- Turns an ankle drive's torque into the push and pull of a rod.
- Datum: the drive's output face, z = 0 on its axis; z points outward.
- Output: recess Ø20 and 2 deep, six M4 threads on a 29 mm circle with the first on x, and a Ø4 dowel standing 3.5 proud at y = 14.5.
- The drive sits in a frame whose face is at z = 3.5. Screw heads on a 66 mm circle rise to z = 5.15.
- The rod's ball has its centre at y = 60, z = −4, and a flat end face Ø12 at z = 6. An M6 screw clamps it from the rod's side.
- Peak torque 56 N m, reversing at every step.
- 160 a year are needed.

56 N m over 60 mm puts 933 N on the ball. The ball sits 13.5 mm beside the arm's middle, so the arm is twisted as well as bent.

I mill it from 7075-T6, from both faces. The arm lies between z = 6 and 13, which clears the screw heads by 0.85 mm. It tapers from 22 mm wide at the axis to 15 at the tip. Where it leaves the 40 mm hub, bending gives about 82 MPa and twist about 48, together near 120.

A 1.5 mm pilot centres the hub, and a reamed hole takes the dowel, so the arm's angle is right without adjustment. The M4 heads are sunk flush. At the tip a boss makes the M6 thread 10 mm long, and the face at z = 6 is the ball's seat.

The model, in FreeCAD:

```python
"""Ankle crank. In its module's frame, with the arm along +y."""

import math
import FreeCAD as App
import Part
from FreeCAD import Vector


def polar(radius, angle, centre=(0, 0)):
    a = math.radians(angle)
    return centre[0] + radius * math.cos(a), centre[1] + radius * math.sin(a)


def bolt_circle(d, count, start=0, centre=(0, 0)):
    return [polar(d / 2, start + 360 * k / count, centre) for k in range(count)]


def cylinder(d, lo, hi, at=(0, 0)):
    return Part.makeCylinder(d / 2, hi - lo, Vector(*at, lo))


FAR = 400
CLEAR = 4.5  # clearance holes
BORED = 8  # counterbores for cap screws
PILOT_H = 1.5
GLUED = 0.04
LEAD_IN = 0.5
DOWEL_H = 3.5

HUB = 40
OUTPUT = (29, 6, 0)  # circle, count, first angle
PILOT = 20  # recess in the output
DOWEL = 4  # in the output, on +y between two screws

ANKLE_CRANK, CRANK_FACES, CRANK_BOSS = 60, (6, 13), 10

# The arm, tangent to a circle at each end
root, tip = 11, 7.5
slope = math.degrees(math.asin((root - tip) / ANKLE_CRANK))
a = Vector(*polar(root, slope), CRANK_FACES[0])
b = Vector(*polar(tip, slope, (0, ANKLE_CRANK)), CRANK_FACES[0])
c = Vector(-b.x, b.y, b.z)
d = Vector(-a.x, a.y, a.z)
arm = Part.Face(Part.Wire([
    Part.makeLine(a, b),
    Part.Arc(b, Vector(0, ANKLE_CRANK + tip, CRANK_FACES[0]), c).toShape(),
    Part.makeLine(c, d),
    Part.Arc(d, Vector(0, -root, CRANK_FACES[0]), a).toShape(),
])).extrude(Vector(0, 0, CRANK_FACES[1] - CRANK_FACES[0]))

crank = cylinder(HUB, 0, CRANK_FACES[1]).multiFuse([
    arm,
    cylinder(13, CRANK_FACES[0], CRANK_FACES[0] + CRANK_BOSS, (0, ANKLE_CRANK)),
])

# What locates a piece on a module's output: a pilot, and a reamed hole for the dowel
r, hole = (PILOT - GLUED) / 2, DOWEL / 2
crank = crank.multiFuse([
    cylinder(2 * r, LEAD_IN - PILOT_H, 0),
    Part.makeCone(r - LEAD_IN, r, LEAD_IN, Vector(0, 0, -PILOT_H)),
]).removeSplitter()
at = (0, OUTPUT[0] / 2)
crank = crank.cut(cylinder(DOWEL, 0, DOWEL_H + 0.5, at))
crank = crank.cut(Part.makeCone(hole + LEAD_IN, hole, LEAD_IN, Vector(*at, 0)))

# Holes for cap screws whose heads bear at the seat
for p in bolt_circle(*OUTPUT):
    crank = crank.cut(cylinder(CLEAR, -FAR, FAR, p))
    crank = crank.cut(cylinder(BORED, CRANK_FACES[1] - 4.2, FAR, p))

crank = crank.cut(cylinder(6, -FAR, FAR, (0, ANKLE_CRANK)))

result = crank.removeSplitter()
Part.show(result)
```
